Half a turn of this part raises or lowers a robot's mop unit by 20 mm. It sits on a gear motor's horizontal 8 mm shaft, which has a flat that leaves 7 mm across. A flat steel yoke, 20 mm wide along the shaft, rests on top of it; the yoke's underside must stand 30 mm above the shaft axis when raised and be free to sink to 10 mm. The chassis plate lies 32 mm below the axis. In front of the motor's mount 19 mm of shaft are free. The yoke presses with up to 130 N, and the motor turns at 10 rpm with 4 N m. Splashes are likely. The yearly number is 3,000.

A round eccentric gives a smooth lift without any special profile. Highest and lowest points of 30 and 10 mm fix it: a disc of 40 mm with its centre 10 mm off the shaft. Turning, it passes the chassis with 2 mm to spare.

The load asks for at most 130 × 10 = 1.3 N m. Sliding dry under the steel yoke, with a friction of 0.5, brings that to about 2.8 N m, 70% of what the motor gives.

It has the same section all through, so it can be pressed from powder and sintered, with the D-shaped bore formed by the tool. Stainless powder suits the splashes. I make it 8 mm thick, well inside the yoke's width.

The bore has 0.08 mm of play, which retaining compound fills; the flat carries the torque. On the thin side nearly 7 mm of metal remain between bore and rim.

The part in build123d (millimetres):

```python
"""Lift cam. Its centre is off the shaft along -y by half of the lift."""

from build123d import *

CUT = Mode.SUBTRACT
Z = Vector(0, 0, 1)
JOURNAL = 8
FLAT = 7
SLIP = 0.08
LIFT = 20
CAM_D = 40


def brick(x0, x1, y0, y1, z0, z1):
    return Solid.make_box(abs(x1 - x0), abs(y1 - y0), abs(z1 - z0), Plane((min(x0, x1), min(y0, y1), min(z0, z1))))


def rod(d, at, way, d_end=None):
    """A cylinder or cone from a point along a vector."""
    on = Plane(Vector(at), z_dir=way)
    return Solid.make_cylinder(d / 2, way.length, on) if d_end is None else Solid.make_cone(d / 2, d_end / 2, way.length, on)


def join(*solids):
    add(list(solids))


def cut(*solids):
    add(list(solids), mode=CUT)


def d_shape(d, flat, z0, z1):
    return rod(d, (0, 0, z0), Z * (z1 - z0)) & brick(-d, d, -d, flat - d / 2, z0, z1)


with BuildPart() as cam:
    join(rod(CAM_D, (0, -LIFT / 2, 0), Z * 8))
    cut(d_shape(JOURNAL + SLIP, FLAT + SLIP, 0, 8))

result = cam.part
```
